Each arm of a six-rotor drone folds down by 90° at a hinge. This is the hinge's fixed half, on the end of a carbon stub. A collar screws onto it and pulls the arm's face against it for flight.

Datum: the butt face on the arm's axis; x outward, z up, in mm.
- Stub: 22 x 20 tube, ends at x -10. A 2.5 cross pin at (x -22, z -1.5) backs up the joint.
- Collar: M30 x 1, from x 0 to -6. It must not shake loose; an O-ring 28 x 1.5 behind the thread supplies drag in the collar's plain mouth, 30.5 in bore.
- Hinge pin: 5 diameter at (x 8, z -6.5), in a bush 7 diameter and 6 long. The arm's fork is 8 wide, with a 0.5 washer on each side.
- The fold must stop at 90°. The arm's stop face is the floor of its fork's slot, at x 14 with the arm out.
- Cable bundle: 7.8 diameter, crosses the face at z 4 in a nylon bush of 11 outside diameter and 7 length.
- Load: 28 N of lift, 283 outboard.

600 a year.

At the stub's end the lift makes 28 N x 293 mm = 8.2 N m. Spigot and thread must share one axis, with the butt face square to it, so the part is turned. The tongue stands in the way of turning the butt face, so both are then milled in the same clamping. I choose 7075 for the thin sections.

The spigot is 19.9 mm in diameter, which leaves 0.1 mm on the diameter for adhesive, and 24 mm long. Its 17 mm bore passes the cables and leaves a 1.45 mm wall, stressed to about 23 MPa even without help from the stub.

The head is 30 mm across and carries the collar's thread. The O-ring's groove lies just behind it, in the thread's relief.

The cable hole is 11 mm and sits 5.1 mm above the axis, since the tongue needs the lower half of the face. The tongue is 7 mm wide to fit between the washers and rounded at 5.5 mm about the pin. A heel below it gives the arm something solid to stop on at 90°.

The part in FreeCAD (millimetres):

```python
"""Root fitting. Bonded and pinned into the stub: the collar's thread, and the tongue of the hinge."""

import math
import FreeCAD as App
import Part
from FreeCAD import Vector

GLUE_GAP = 0.1  # on the diameter, between spigot and stub
STUB_D, STUB_BORE = 22, 20
LOCK_D = 30
LOCK_L = 6
ROOT_X = -10
LOCK_RING = (28, 1.5)
LOCK_RING_W = 2.2
SPIGOT_L, SPIGOT_BORE, SPIGOT_DEPTH = 24, 17, 27
CLOCK_D = 2.5
CLOCK_Z = -1.5
STUB_PIN_X = -22
CLOCK_HOLE = CLOCK_D + 0.05
PIN_X = 8
PIN_Z = -6.5
TONGUE_W, TONGUE_R, HEEL, HEEL_L = 7, 5.5, 6, 4  # the heel stops the fold
BUSH_D = 7
WAY_D = 11
WAY_Z = 5.1
LEAD_IN = 0.4


def bore(x, z, d, length):
    """A cylinder along y, centred on the XZ plane."""
    return Part.makeCylinder(d / 2, length, Vector(x, -length / 2, z), Vector(0, 1, 0))


SPIGOT_R, SPIGOT_END = (STUB_BORE - GLUE_GAP) / 2, ROOT_X - SPIGOT_L
FITTING_SPIGOT = [(SPIGOT_R - 0.5, SPIGOT_END), (SPIGOT_R, SPIGOT_END + 0.5), (SPIGOT_R, ROOT_X), (LOCK_D / 2, ROOT_X)]
SPIGOT_MOUTH = [(SPIGOT_BORE / 2 + LEAD_IN, SPIGOT_END), (SPIGOT_BORE / 2, SPIGOT_END + LEAD_IN)]
FITTING_THREAD = [(LOCK_D / 2 - 0.6, 0), (LOCK_D / 2, -0.6)]
DRILL_POINT = 1 / math.tan(math.radians(70))  # height of a 140 degree point, by its radius
FITTING_GROOVE = (LOCK_RING[0] / 2, -LOCK_L - LOCK_RING_W, -LOCK_L)


def about_x(profile):
    """A profile of (radius, x) points, revolved about the x axis."""
    points = [Vector(x, r, 0) for r, x in profile]
    face = Part.Face(Part.makePolygon(points + points[:1]))
    return face.revolve(Vector(0, 0, 0), Vector(1, 0, 0), 360)


def ring_groove(r, start, end):
    return [(r, start), (2 * r, start), (2 * r, end), (r, end)]


def cable_way(d, z, depth):
    """The hinge's cable way, from the butt face at x = 0; its mouth is chamfered, its end is a drill point."""
    inward = Vector(-1, 0, 0)
    way = Part.makeCylinder(d / 2, depth, Vector(0, 0, z), inward)
    mouth = Part.makeCone(d / 2 + LEAD_IN, d / 2, LEAD_IN, Vector(0, 0, z), inward)
    point = Part.makeCone(d / 2, 0, DRILL_POINT * d / 2, Vector(-depth, 0, z), inward)
    return [way, mouth, point]


def tongue():
    """The hinge's tongue: round about the pin, with the heel that the arm stops on."""
    y = -TONGUE_W / 2
    bottom = Vector(PIN_X, y, PIN_Z - TONGUE_R)
    top = Vector(PIN_X, y, PIN_Z + TONGUE_R)
    sides = Part.makePolygon([
        bottom,
        Vector(HEEL_L, y, PIN_Z - HEEL),
        Vector(0, y, PIN_Z - HEEL),
        Vector(0, y, PIN_Z + TONGUE_R),
        top,
    ])
    nose = Part.Arc(top, Vector(PIN_X + TONGUE_R, y, PIN_Z), bottom).toShape()
    return Part.Face(Part.Wire(sides.Edges + [nose])).extrude(Vector(0, TONGUE_W, 0))


floor = SPIGOT_END + SPIGOT_DEPTH
part = about_x([*FITTING_SPIGOT, *FITTING_THREAD[::-1], (0, 0), (0, floor + DRILL_POINT * SPIGOT_BORE / 2), (SPIGOT_BORE / 2, floor), *SPIGOT_MOUTH[::-1]])
part = part.cut(about_x(ring_groove(*FITTING_GROOVE)))
for tool in cable_way(WAY_D, WAY_Z, 1 - floor):
    part = part.cut(tool)
part = part.fuse(tongue()).removeSplitter()
part = part.cut(bore(PIN_X, PIN_Z, BUSH_D, 2 * TONGUE_W))
part = part.cut(bore(STUB_PIN_X, CLOCK_Z, CLOCK_HOLE, 2 * STUB_D))

result = part.removeSplitter()
Part.show(result)
```
